A control board lies on the deck of an outdoor robot, where rain can drip. This part is the wall round it, between the deck and a flat lid. Positions are from the board's centre.

- Board: 180 × 100 mm, standing just above the deck.
- Lid: underside 48 mm above the deck. Four M4 screws pass from lid to deck at ±104 and ±47 mm.
- Sponge gaskets, 4 mm wide and 3 mm thick, seal the wall's top and bottom edges. Each is to be squeezed by a third.
- Thirteen leads of 4 mm, already fitted with plugs, leave through rubber blocks with a neck 10 mm wide, 12 mm high and 4 mm long. Rear side: −71, −51, −35, −19, −3, 13, 47, 63 and 79 mm. Front side: −80, 19, 46 and 72 mm.
- Free deck: 126 mm to each side and 90 mm to front and rear, but only 58 mm to the rear beyond +94 mm.
- Splash-proof. 40 a year.

The leads carry plugs too big for a 4 mm hole, so the wall has slots open at the top. Each is 10 mm wide and 12 mm deep; the rubber block drops in with its lead, and the lid's gasket closes it. The wall is 4 mm thick to fit the blocks' necks and the gaskets.

Inside it measures 186 × 106 mm, which leaves 3 mm round the board. The wall stands from 2 to 46 mm above the deck. Four posts, 12 mm across and the full 48 mm high, surround the screws. They touch deck and lid and leave 2 mm for each 3 mm gasket, so tightening the screws harder cannot crush the seal. The posts stand outside the wall, so the screw holes need no seal, and short webs join them to it.

Thirteen slots and four posts at 40 a year suit printed PA12, which needs no tool.

CAD program (build123d, mm):

```python
"""Board box. The wall round the control board. Plugged leads drop into its slots from above; its four posts set the squeeze of both gaskets."""

from build123d import *

UP = (0, 0, 1)
LEFT = (1, 0, 0)
AFT = (0, 1, 0)
SIDES = (1, -1)
ON_BASE = (Align.CENTER, Align.CENTER, Align.MIN)
HANGING = (Align.CENTER, Align.CENTER, Align.MAX)
CLEAR = {3: 3.4, 4: 4.5, 5: 5.5, 6: 6.6, 8: 9, 10: 11, 12: 12.5}
UNIT_EAR = 7
BOARD = (180, 100)
BOARD_PLUGS = {"supply": (-71, 37), "stop_a": (-51, 37), "coil_a": (-35, 37), "brakes": (-19, 37), "stop_b": (-3, 37), "coil_b": (13, 37), "tail": (47, 37), "fans": (63, 37), "lamps": (79, 37),
               "bus": (19, -37), "front_lock": (46, -37), "rear_lock": (72, -37), "usb": (-80, -16)}
BOX_ROOM = (BOARD[0] + 6, BOARD[1] + 6, 48)
BOX_WALL = 4
BOX_GAP = 2
GLAND = (10, 12)


def at(point, up=UP, across=None):
    """The place whose z points along up, and whose x points along across."""
    return Location(Plane(origin=point, z_dir=up, x_dir=across or (AFT if abs(Vector(up).normalized().X) > 0.9 else LEFT)))


def outline(points, plane=Plane.XY):
    """A polygon; a third number rounds that corner."""
    with BuildSketch(plane) as sketch:
        with BuildLine():
            Polyline(*[p[:2] for p in points], close=True)
        make_face()
        for p in points:
            if len(p) > 2:
                fillet(sketch.vertices().sort_by_distance((*p[:2], 0))[0], p[2])
    return sketch.sketch


def holes(places, d, depth):
    with Locations(*places):
        Cylinder(d / 2, depth, align=HANGING, mode=Mode.SUBTRACT)


def block(x, y, z, mode=Mode.ADD):
    """A box between two values on each axis."""
    with Locations((sum(x) / 2, sum(y) / 2, sum(z) / 2)):
        Box(abs(x[1] - x[0]), abs(y[1] - y[0]), abs(z[1] - z[0]), mode=mode)


def rod(place, d, length):
    with Locations(place):
        Cylinder(d / 2, length, align=ON_BASE)


def rounded(width, height, radius, centre=(0, 0)):
    """The corners of a rounded rectangle."""
    return [(centre[0] + sx * width / 2, centre[1] + sy * height / 2, radius) for sx, sy in ((1, -1), (1, 1), (-1, 1), (-1, -1))]


def unit_holes(middle, size):
    """The screws of a flanged unit: four on a wide one, two on a narrow one."""
    rows = [s * (size[1] / 2 - 10) for s in SIDES] if size[0] > 120 else [0]
    return [(middle[0] + s * (size[0] / 2 + UNIT_EAR), middle[1] + y) for s in SIDES for y in rows]


BOX = [side + 2 * BOX_WALL for side in BOX_ROOM[:2]]
GLAND_Z = BOX_ROOM[2] - BOX_GAP - GLAND[1] / 2
GLANDS = [at((x, s * BOX[1] / 2, GLAND_Z), (0, s, 0), (-s, 0, 0)) for x, y in BOARD_PLUGS.values() for s in [1 if y > 0 else -1]]

(length, width, height), screws = BOX_ROOM, unit_holes((0, 0), BOX)
with BuildPart() as part:
    extrude(outline(rounded(*BOX, BOX_WALL + 2), Plane.XY.offset(BOX_GAP)), height - 2 * BOX_GAP, dir=UP)
    for x, y in screws:
        rod(at((x, y, 0)), 2 * UNIT_EAR - 2, height)
        block((x, x * length / 2 / abs(x)), (y - 2, y + 2), (BOX_GAP, height - BOX_GAP))
    extrude(outline(rounded(length, width, 2)), height, dir=UP, mode=Mode.SUBTRACT)
    holes([at((*p, height)) for p in screws], CLEAR[4], height)
    with Locations(*GLANDS):
        Box(*GLAND, BOX_WALL, align=HANGING, mode=Mode.SUBTRACT)

result = part.part
```
